Each motor pod of a drone carries a red position light in its plastic underside. This part covers the light and sends it out.
- It sits in a round-ended opening, 17.2 x 8.2 mm, through a 2 mm wall. On the inside the opening has a recess 19.2 x 10.2 mm, 1 mm deep.
- It goes in from the inside, before the light's circuit board, which lies 2 mm above the wall's inner face.
- The light must be seen from the side as well as from below.
- It lives in propeller wash, sun and rain, and must not drop out in flight.
- Six to a drone, 1,200 a year.

To be seen from the side, the lens has to stand out of the wall. It is a hollow cup 10 mm deep, so 8 mm shows below the 2 mm wall. Red polycarbonate colours the light and takes knocks, and 1,200 a year justify a mould.

The wall is 1.2 mm throughout, so that it cools evenly. Both faces have 2° of draft, and the closed end is rounded by 3 mm outside and 1.8 mm inside.

A flange 1 mm wide and 1 mm thick fills the recess, with 0.1 mm of play all round, and is bonded there. It is larger than the opening, so the lens cannot fall out even if the bond fails.

The part in CadQuery (millimetres):

```python
"""Lens."""

import cadquery as cq

LENS = (17, 8)
LENS_DEPTH = 10
LENS_RIM = 1
LENS_WALL = 1.2

hollow = (
    cq.Workplane("XY")
    .slot2D(LENS[0] - 2 * LENS_WALL, LENS[1] - 2 * LENS_WALL, 90)
    .extrude(LENS_WALL - LENS_DEPTH, taper=2)
    .faces("<Z")
    .edges()
    .fillet(3 - LENS_WALL)
)

rim = (
    cq.Workplane("XY")
    .slot2D(LENS[0] + 2 * LENS_RIM, LENS[1] + 2 * LENS_RIM, 90)
    .extrude(-LENS_RIM)
)

lens = (
    cq.Workplane("XY")
    .slot2D(*LENS, 90)
    .extrude(-LENS_DEPTH, taper=2)
    .faces("<Z")
    .edges()
    .fillet(3)
    .union(rim)
    .cut(hollow)
)

result = lens
```
